Background: the stator core of a ten-pole servo motor is a stack 60 mm long, made of identical sheets. We build 20,000 stacks a year.
- The core sits in an aluminium housing with a bore of 122 mm, and must stay tight with both at 100 C and 21.5 Nm on it.
- The rotor is 69.5 mm across and sends 0.9 mWb a pole, at up to 250 Hz.
- Twelve coils, each of 50 turns of 0.9 mm wire round its own tooth, are wound in place by a needle.
- A 3 mm pin in the housing clocks the stack as it slides in. The pin lies parallel to x at y = -15, and its tip is at x = 57 from the shaft axis.
- Moulded insulators on both ends have four 3.08 mm pegs, 56 mm from the axis, and need a tight hold. The pegs stand at 15° and every 90° on the rear end, and at -15° and every 90° on the front end.
- The stack must become one solid piece before winding.

At 250 Hz eddy currents decide the steel, so the sheet is 0.5 mm M400-50A with an insulating coat, stamped in a progressive die.

The outside is 122.2 mm, to be shrunk into the housing. Heating to 100 C costs 122 x 0.0000114 x 80 = 0.11 mm of the 0.2 mm grip, so the core stays tight. The 71 mm bore leaves 0.75 mm to the rotor.

A closed ring stays round and needs no joints. The teeth are 12 mm wide and carry at most 0.0009/(0.012 x 0.06) = 1.25 T from the magnets. Behind the slots the ring is 5.2 mm deep at its thinnest, and half the pole's flux gives 1.44 T there. Slot mouths of 3 mm let the needle in.

The 3 mm peg holes, the four weld grooves and the pin's notch all lie behind teeth, where the ring is deepest.

CAD program (CadQuery, mm):

```python
"""Stator lamination."""

from math import cos, radians, sin
import cadquery as cq

FRAME = 130
REAR_BORE_D = 122
DOWEL_D = 3
SHEET_T = 0.5
TEETH, STATOR_BORE = 12, 71
STATOR_GRIP = 0.2  # shrunk in at 180 C; the housing outgrows it at 164 C, and at 120 C with the widest bore and the smallest stack
KEY_PIN_Y = -15
KEY_PIN_L = 8
KEY_NOTCH_PLAY = 0.3
KEY_PIN_TIP = FRAME / 2 - KEY_PIN_L
TOOTH_W, TOOTH_FOOT, TOOTH_TOP, SLOT_MOUTH, SHOE_TIP, SLOT_R = 12, 38, 54, 3, 1.3, 0.5
PEG_X, PEG_HOLE_D, WELD_GROOVES, WELD_GROOVE_D = 56, 3, 4, 2.5
TOOTH_ANGLE = 360 / TEETH


def turned_by(point, angle):
    x, y = point
    c, s = cos(radians(angle)), sin(radians(angle))
    return x * c - y * s, x * s + y * c


TOOTH_ANGLES = [TOOTH_ANGLE * (k + 0.5) for k in range(TEETH)]


def slot_corners(inset=0):
    """One side of a slot that lies along +X, inset from the iron: under the shoe, the tooth's foot and top, the slot's apex."""
    half = TOOTH_ANGLE / 2
    flank = -TOOTH_W / 2 - inset
    return [(STATOR_BORE / 2 + SHOE_TIP + inset, SLOT_MOUTH / 2), turned_by((TOOTH_FOOT + inset, flank), half),
            turned_by((TOOTH_TOP - inset, flank), half), ((TOOTH_TOP - inset) / cos(radians(half)), 0)]


def both_sides(points):
    return [*points, *[(x, -y) for x, y in reversed(points[:-1])]]


SLOT_OUTLINE = both_sides([(STATOR_BORE / 2 - 1, SLOT_MOUTH / 2), *slot_corners()])
STATOR_D = REAR_BORE_D + STATOR_GRIP  # shrink fit in the housing


def stator_slot():
    return (
        cq.Workplane("XY")
        .polyline(SLOT_OUTLINE)
        .close()
        .extrude(SHEET_T)
        .edges("|Z")
        .filter(lambda e: e.Center().x > TOOTH_FOOT and abs(e.Center().y) > 1)
        .fillet(SLOT_R)
    )


def make_stator_lamination():
    # twelve teeth in one ring, wound by a needle through the slot mouths
    slot = stator_slot().val()
    lamination = (
        cq.Workplane("XY")
        .circle(STATOR_D / 2)
        .circle(STATOR_BORE / 2)
        .extrude(SHEET_T)
        .polarArray(0, 0, 360, TEETH)
        .eachpoint(lambda loc: slot.moved(loc), combine="cut")
        .polarArray(PEG_X, TOOTH_ANGLES[0], 360, TEETH)
        .circle(PEG_HOLE_D / 2)
        .cutBlind(SHEET_T)
        .polarArray(STATOR_D / 2, TOOTH_ANGLES[1], 360, WELD_GROOVES)
        .circle(WELD_GROOVE_D / 2)
        .cutBlind(SHEET_T)
    )
    # notch that runs along the key pin, behind a tooth, where the yoke is deepest
    notch = (
        cq.Workplane("XY", origin=(KEY_PIN_TIP - KEY_NOTCH_PLAY, KEY_PIN_Y, 0))
        .box(KEY_PIN_L, DOWEL_D + KEY_NOTCH_PLAY, SHEET_T, centered=(False, True, False))
        .edges("|Z")
        .fillet(0.3)
    )
    return lamination.cut(notch)


result = make_stator_lamination()
```
